Readers in a library look at a robot's screen from a few steps away. The display sits in the head, behind a black bezel and a clear pane, and is carried by an aluminium plate behind it.

- Bezel window: 411 × 231 mm. The lit picture should fill it.
- A dust gasket, 6 mm wide, presses on the display's front round this window.
- Mounting plate: 34.8 mm behind the display's front, with holes for M4 on 200 × 100 mm, and a 64 × 64 mm opening in the middle for plugs.
- Room: 460 mm wide and 284 mm high, between posts above and below. The bezel's round corners cut about 5 mm off each corner of it.
- 12 V, up to 3 A. Touch is sensed elsewhere.
- It must come out without parting bezel and pane.
- 200 a year.

At 200 a year a display is bought, so the task is to choose one that fits. A window of 411 × 231 mm suits an 18.5 inch panel, whose picture is 410 × 230 mm. I take an open-frame unit in steel and glass: the head already gives it a cover, and a second housing would only add depth. It draws 14 W at 12 V, or 1.2 A.

The frame is 450 × 275 mm and leaves 4.5 mm to the posts above and below, and about 2 mm to the bezel at its corners. Its front is flat round the picture, which gives the gasket a seat; the glass lies 1 mm behind this lip.

The frame is 17.8 mm thick. Behind it a housing of 250 × 150 mm holds the electronics. Four threaded bosses, 12 mm across, stand 6 mm beyond that on the 200 × 100 mm pattern and reach the plate. The 6 mm gap they keep is too shallow for the plugs. These go in from behind, through the plate's opening, so the unit must have its sockets there, facing back.

The part in build123d (millimetres):

```python
"""Display. z = 0 is the front of the clear pane, 9.2 ahead of the display's front; y points up and z toward the reader.
PANEL_DEPTH and DISPLAY_DEPTH count from z = 0."""

from build123d import *

SEAM = 1
SCREEN_W, SCREEN_H = 410, 230
PANE_T = 3
PANE_BOND = 0.8
BEZEL_T = 2
FACE_T = PANE_T + PANE_BOND + BEZEL_T
GASKET_GAP = 3.4
PANEL_W, PANEL_H, PANEL_DEPTH, DISPLAY_DEPTH = 450, 275, 27, 44  # open-frame display of 18.5 inch, 35 deep
VESA_X, VESA_Y = 200, 100  # VESA 200 x 100, M4
HANGING = (Align.CENTER, Align.CENTER, Align.MAX)


def grid(across, up, x=0, y=0):
    return [(x + i * across / 2, y + k * up / 2) for i in (-1, 1) for k in (-1, 1)]


def under(z, points):
    """Places on the underside at height z, their z pointing down."""
    return [Location((x, y, z), (180, 0, 0)) for x, y in points]


front = Plane.XY.offset(-FACE_T - GASKET_GAP)
with BuildPart() as display:
    with BuildSketch(front):
        RectangleRounded(PANEL_W, PANEL_H, 2)
    extrude(amount=FACE_T + GASKET_GAP - PANEL_DEPTH)
    with BuildSketch(front):
        Rectangle(SCREEN_W + SEAM, SCREEN_H + SEAM)
    extrude(amount=-1, mode=Mode.SUBTRACT)  # the lit glass lies behind the frame's lip
    with BuildSketch(Plane.XY.offset(-PANEL_DEPTH)):
        RectangleRounded(VESA_X + 50, VESA_Y + 50, 8)
    extrude(amount=PANEL_DEPTH + 6 - DISPLAY_DEPTH)
    with Locations(*under(-DISPLAY_DEPTH, grid(VESA_X, VESA_Y))):
        Cylinder(6, 7, align=HANGING)
        Hole(2, 8)

result = display.part
```
